Design the driving gear for a sewing machine's hook: 400 a year. It sits on a plain 12 mm shaft turning at up to 3,000 rev/min and drives a pinion on a shaft at right angles, 25.5 mm away, exactly twice as fast. The pinion has 12 teeth, normal module 1 and a right-hand 45° helix. Both run in an oil bath. If the hook jams, the full 4 N·m of the drive arrives here. From the gear's outer tooth face, the bath's wall ends in a gasket 5.5 to 6 mm out, with a 24.1 mm hole that should wipe the gear's hub, then a cover with a 25.6 mm hole and its screw heads to 10.4 mm. The next bearing begins at 19.1 mm. The hook is timed by turning this gear on its shaft, with the bath closed.

Twice the pinion's 12 teeth makes 24, and a right-hand 45° helix on both suits shafts at right angles. The pitch diameters are 33.9 and 17.0 mm, which gives the 25.5 mm centres.

Crossed helical teeth touch only at points and slide, and a jam puts 4000 / 17 = 235 N on them round the pitch circle. Square to the flanks that is 235 / (cos 45° × cos 20°) = 354 N. So the gear is 16MnCr5, turned, hobbed and case-hardened on its 10 mm wide teeth, with the bore ground afterwards.

Timing happens outside the closed bath, so the hub is 24.3 mm in diameter and 19 mm long and comes out through the gasket, which wipes it. A 24 mm hub in the 24.1 mm hole would leave a gap of 0.05 mm all round, where splashed oil gets out. At 24.3 mm the hub bears 0.1 mm into the gasket and still clears the cover's hole by 0.65 mm. Its two M6 set screws sit 14 mm from the teeth, clear of the cover's screw heads, and 90° apart. They bear on the round shaft, since a flat would fix the angle. At about 3 kN each and 0.15 friction they hold some 10 N·m.

The model, in FreeCAD:

```python
"""Hook gear. Its outer tooth face is at z = 0, and the hub runs out from there toward -z."""

import FreeCAD as App
import Part
from FreeCAD import Vector
from math import acos, atan2, cos, degrees, pi, radians, sin, tan

SHAFT = 12
BACKLASH = 0.1
HOOK_MODULE = 1
HOOK_GEAR_TEETH = 24
HELIX = 45
HOOK_GEAR_T = 10
HOOK_GEAR_HUB = 19
HOOK_GEAR_HUB_D = 24.3  # bears 0.1 mm into the gasket's 24.1 mm hole, which wipes it


def polar(radius, angle):
    return Vector(radius * cos(radians(angle)), radius * sin(radians(angle)), 0)


def toothed(module, teeth, width, helix):
    """Involute teeth of 20 degrees; one points along x in the middle of the width."""
    pitch_r = module * teeth / 2 / cos(radians(helix))
    pressure = atan2(tan(radians(20)), cos(radians(helix)))
    base, root, tip = pitch_r * cos(pressure), pitch_r - 1.25 * module, pitch_r + module
    involute = lambda r: tan(acos(base / r)) - acos(base / r)
    half = lambda r: degrees(pi / 2 / teeth - BACKLASH / 2 / pitch_r + involute(pitch_r) - involute(max(r, base)))
    twist = degrees(width * tan(radians(helix)) / pitch_r)
    outline = []
    for k in range(teeth):
        a = -twist / 2 + 360 * k / teeth
        rise, fall = ([polar(r, a + side * half(r)) for r in (root, pitch_r, tip)] for side in (-1, 1))
        outline += [
            Part.Arc(rise[0], rise[1], rise[2]).toShape(),
            Part.Arc(rise[2], polar(tip, a), fall[2]).toShape(),
            Part.Arc(fall[2], fall[1], fall[0]).toShape(),
            Part.Arc(fall[0], polar(root, a + 180 / teeth), polar(root, a + 360 / teeth - half(root))).toShape(),
        ]
    spine = Part.Wire(Part.makeLine(Vector(0, 0, 0), Vector(0, 0, width)))
    sweep = Part.BRepOffsetAPI.MakePipeShell(spine)
    sweep.setAuxiliarySpine(Part.makeHelix(width * 360 / twist, width, 1), True, 0)
    sweep.add(Part.Wire(outline))
    sweep.build()
    sweep.makeSolid()
    return sweep.shape()


def gear(module, teeth, width, bore, hub_d, hub, screw, helix):
    """Two set screws, 90 degrees apart, hold it on the round shaft."""
    boss = Part.makeCylinder(hub_d / 2, hub, Vector(0, 0, -hub))
    boss = boss.makeChamfer(0.4, [e for e in boss.Edges if e.CenterOfMass.z < -hub + 0.1])
    shaft = Part.makeCylinder(bore / 2, 80, Vector(0, 0, -40))
    centre = Vector(0, 0, min(hub / 2, 5) - hub)
    right = Part.makeCylinder(screw / 2, hub_d, centre, Vector(1, 0, 0))
    back = Part.makeCylinder(screw / 2, hub_d, centre, Vector(0, 1, 0))
    boss = boss.cut(shaft).cut(right).cut(back)
    return toothed(module, teeth, width, helix).cut(shaft).fuse(boss)


def make_hook_gear():
    """The hook is timed at this hub, which stands out of the oil bath and has no flat under it."""
    return gear(HOOK_MODULE, HOOK_GEAR_TEETH, HOOK_GEAR_T, SHAFT, HOOK_GEAR_HUB_D, HOOK_GEAR_HUB, 6, HELIX)


result = make_hook_gear()
Part.show(result)
```
